Two of these pieces pinch the upright post of a gripper's handle, one from the front and one from behind. The post is a steel box tube, 60 mm wide and 30 mm deep, with 3 mm corner radii and 2 mm walls that must not be squeezed with more than 15 kN in all. One piece is also joined at its centre to the end of an aluminium strut, a 40 mm square tube that leads back to the mast; the other stands free. An operator can push with 300 N at the side of the handle, 300 mm from the post. The handle must come off for transport without marking the post with holes. Both pieces are to be identical, which makes 40 a year.

Screws beside the post, not through it, let two flat plates hold it without drilling. Each plate has four 6.6 mm holes, 70 mm apart across and 44 mm in height. An M6 screw then passes 2 mm from the post's side. If the post ever slips under a side push, the screws stop it turning. They also clear the 40 mm strut, so heads and keys have room.

At 4 N·m each screw pulls about 3.3 kN, or 13 kN in all, below the post's limit. The screws pull 8 mm outside the flat of the post's face, which ends at its corner radii. On a plate 60 mm high and 8 mm thick that gives 6,700 × 8/(60 × 8²/6) = 84 MPa. The 300 N push, fore and aft, is 90 N·m on the post. It shifts 90,000/54 = 1,700 N between the edges of the flat and adds 1,700 × 7/640 = 19 MPa beside the strut, 103 MPa in all. The strut's weld softens the plate there, from a yield of 240 MPa to about 115, so the welded plate holds, but with little to spare: the screws must not be tightened beyond 4 N·m.

The material is 6061-T6, because one plate is welded to the aluminium strut. The outline, 90 × 60 mm with 4 mm corners, is laser-cut, and the holes are drilled in a jig so that any two plates match.

The model, in CadQuery:

```python
"""Stay plate."""

import cadquery as cq


def grid(xs, ys):
    return [(x, y) for x in xs for y in ys]


def both(v, middle=0):
    return (middle - v, middle + v)


CLEAR = {4: 4.5, 5: 5.5, 6: 6.6, 8: 9, 10: 11}
STAY_PLATE = (90, 60, 8)
STAY_PLATE_HOLES = grid(both(35), both(22))

plate = (
    cq.Workplane("XY")
    .box(*STAY_PLATE, centered=(True, True, False))
    .edges("|Z")
    .fillet(4)
    .faces(">Z")
    .workplane(origin=(0, 0, 0))
    .pushPoints(STAY_PLATE_HOLES)
    .hole(CLEAR[6])
)

result = plate
```
